Four round corner posts carry the deck of a laboratory machine. Each post ends below the deck's surface, and this piece continues it up to that level. The datum is the post's axis and its top face.

- The post is solid aluminium, 48 mm in diameter, and may be drilled from the top.
- The deck's surface lies 8 mm above the post's top, and the piece must end flush with it.
- A corner of the deck, or of a bar level with it, stands over more than a quarter of the post. Its two edges lie 6 mm beyond the axis, and the corner between them has an 8 mm radius. At the left rear post the bar has a recess, 9 mm deep, that is open along one of these edges. Keep clear of it, but leave no gap that a fingertip can feel into.
- It goes on after the deck, from above, and stays on for good. It must not turn against the deck.
- Hands lean on it, and it is wiped with ethanol. Its top should have nothing that holds liquid.
- The yearly need is 160.

The piece is a disc 48 mm across and 8 mm thick with more than a quarter cut out, which is a simple outline to mill from aluminium plate. Aluminium matches the post and stands ethanol.

The cut-out runs 6.2 mm beyond the axis, so 0.2 mm stays free along the deck's edges. Its inner corner has the deck's 8 mm radius, which keeps the gap narrow there too and leaves room for a stout cutter.

At the left rear post the bar's recess, 9 mm deep and 15 mm wide, lets a fingertip in along one edge of the cap, and no cap that keeps clear of it can prevent that. The bar's designer is therefore asked to leave the recess out of the rear bar. It makes room for the loop of an energy chain, which reaches only the front bar, where a 3 mm rim parts the recess from the cap. The rear bar then stands level with the deck along both edges of the cap, with the same 0.2 mm free. Its countersunk screw into this post, M5 x 25 from the recess's floor, becomes M5 x 35 from the bar's top, and the cap stays the same at all four posts.

A screw from above would leave a socket that holds liquid. Two 3 mm dowels, pressed into reamed holes in the underside, hold the cap instead. They are 10 mm long, and their lower 6 mm are pressed into like holes in the post. They stand 28 mm apart, and two of them stop it from turning into the deck. The reamed length is 4.5 mm, and about 2 mm of metal remains above the drill's point, so the top stays closed. A leaning hand presses the cap straight onto the post.

The top edge has a 1 mm chamfer for the hand.

The model, in CadQuery:

```python
"""Post cap. Heights count from the bench: the post's top face is at z = 85. The deck lies toward +x and +y."""

import cadquery as cq

POST_X = 282
POST_D = 48
DECK_Z = (87, 93)
DECK_X = 288
DECK_R = 8
CAP_Z, CAP_CHAMFER = (85, DECK_Z[1]), 1
NOTCH = DECK_X - POST_X + 0.2  # the deck's corner reaches 6 past the post's axis, and 0.2 stays free
CAP_PINS = [(-15, 5), (5, -15)]
DOWEL_D = 3
PRESS = -0.02


def turned(*profile):
    """A solid of revolution about z, from (radius, z) corners."""
    return cq.Workplane("XZ").polyline(profile).close().revolve(360, (0, 0, 0), (0, 1, 0))


def dowel_hole(d, depth):
    """Reamed so deep, and drilled a little further."""
    r, core = d / 2, d / 2 - 0.1
    return turned((0, 0), (r + 0.3, 0), (r, 0.3), (r, depth), (core, depth), (core, depth + 0.6), (0, depth + 0.6 + 0.6 * core))


def deck_notch():
    side = POST_D + NOTCH
    return (
        cq.Workplane("XY")
        .box(side, side, CAP_Z[1] - CAP_Z[0], centered=False)
        .edges("|Z and <X and <Y")
        .fillet(DECK_R)
        .translate((-NOTCH, -NOTCH, CAP_Z[0]))
    )


cap = (
    cq.Workplane("XY", origin=(0, 0, CAP_Z[0]))
    .circle(POST_D / 2)
    .extrude(CAP_Z[1] - CAP_Z[0])
    .faces(">Z")
    .edges()
    .chamfer(CAP_CHAMFER)
    .cut(deck_notch())
)
for x, y in CAP_PINS:
    cap = cap.cut(dowel_hole(DOWEL_D + PRESS, 4.5).translate((x, y, CAP_Z[0])))

result = cap
```
